- Carries the curved rubber safety edge round the rear of a driverless truck.
- Datum: the body's rear face and the centreline; the underside is level with the body's lower edge.
- The body is 900 mm wide. Its rear corners are cut off at 45° over 120 mm. A hatch on its rear face stands 3 mm proud, from 5 mm above the lower edge up.
- The truck's legs flank the body's front and reach down to the same lower edge. Their plates stand at ±455 mm, back to 279 ahead of the datum. Their ends slant at 45°, from ±461 mm, 292 ahead, out to ±548 mm, 379 ahead.
- The rubber's back runs at ±550 mm along the sides and 105 mm behind the body, with 330 mm corner radii. Its lip hangs under the carrier, with M6 threads at ±538 mm, 235 ahead of the datum, and at ±180 mm, 93 behind it.
- Four supports below, each with two M8 threads 30 mm apart: centred at ±508 mm, 301 ahead, where the pair runs fore and aft, and at ±286 mm, 53 behind, where it runs across.
- Loads: 750 N pushing level at the rear, or a 500 N foot.
- Goes on from behind with the body finished. 200 a year.

Every mating face lies in one plane, so the carrier can be one flat U, laser-cut from 6 mm S235 with no bends. The outer edge follows the rubber 2 mm inside its back. The inner edge follows the body, 5 mm off its rear and 7 off its sides, so that the U slides on from behind.

That leaves a band 98 mm wide across the rear. The longest free span is 542 mm, between the rear supports' inner screws. A 500 N foot at its middle gives 68 N m, and 98 × 6² / 6 = 588 mm³ makes that 115 MPa. The level push meets the band edge-on and causes about 11 MPa.

Toward the front the arms taper to 16 mm, where they run in between the legs' slanting ends and the rubber, 2 mm off the legs. Eight 9 mm holes take the supports' M8 screws and four of 6.6 mm the rubber's M6. All are driven from above.

The model, in build123d:

```python
"""Bumper carrier."""

from build123d import *

SIDES = (-1, 1)
CLEAR = {3: 3.4, 4: 4.5, 5: 5.5, 6: 6.6, 8: 9, 10: 11, 12: 13.5, 16: 17.5}
LEG_IN = 440
LEG_OUT = 550
LEG_HEEL = 1270
BODY_SEAM = 1376
BODY_REAR = 1655
BODY_Y = 450
CORNER = 120
BUMPER_T = 6
BUMPER_REAR = 1760
BUMPER_R = 330
BUMPER_LUG_HOLES = [(68, -15), (68, 15)]
BUMPER_LUGS = [(BODY_SEAM - 22, s * LEG_IN, s * 90) for s in SIDES] + [(BODY_REAR - 15, s * 286, 0) for s in SIDES]
REAR_EDGE_SCREWS = [(1420, s * (LEG_OUT - 12)) for s in SIDES] + [(BUMPER_REAR - 12, y) for y in (-180, 180)]


class Outline(BaseSketchObject):
    """A polygon; a corner's third number rounds it."""

    def __init__(self, *corners, mode=Mode.ADD):
        if sum(a[0] * b[1] - a[1] * b[0] for a, b in zip(corners, corners[1:] + corners[:1])) < 0:
            corners = corners[::-1]
        face = Face(Wire.make_polygon([c[:2] for c in corners]))
        for x, y, radius in (c for c in corners if len(c) == 3):
            face = face.fillet_2d(radius, [face.vertices().sort_by_distance((x, y, 0))[0]])
        super().__init__(face, mode=mode)


CUT = Mode.SUBTRACT


def holes(places, d):
    with Locations(*places):
        Circle(d / 2, mode=CUT)


def both_sides(half):
    """A whole outline from its corners on the +y side."""
    return [*half, *[(c[0], -c[1], *c[2:]) for c in reversed(half)]]


def datum(x, y=0):
    """A sketch plane on which the truck's own measures hold, with the piece's origin at (x, y)."""
    return Plane((-x, -y, 0))


def bumper_screws():
    return [tuple((Pos(x, y) * Rot(0, 0, turn) * Pos(*hole)).position)[:2] for x, y, turn in BUMPER_LUGS for hole in BUMPER_LUG_HOLES]


gap, start = 2, LEG_HEEL + 24
with BuildPart() as piece:
    with BuildSketch(datum(BODY_REAR)):
        Outline(*both_sides([(start, LEG_OUT - gap), (BUMPER_REAR - gap, LEG_OUT - gap, BUMPER_R - gap)]))
        Outline(*both_sides([(start, LEG_OUT - 18), (start + LEG_OUT - 18 - BODY_Y - 5 - gap, BODY_Y + 5 + gap, 10), (BODY_REAR - CORNER - 2, BODY_Y + 5 + gap, 30), (BODY_REAR + 3 + gap, BODY_Y - CORNER, 30)]), mode=CUT)
        holes(bumper_screws(), CLEAR[8])
        holes(REAR_EDGE_SCREWS, CLEAR[6])
    extrude(amount=BUMPER_T)

result = piece.part
```
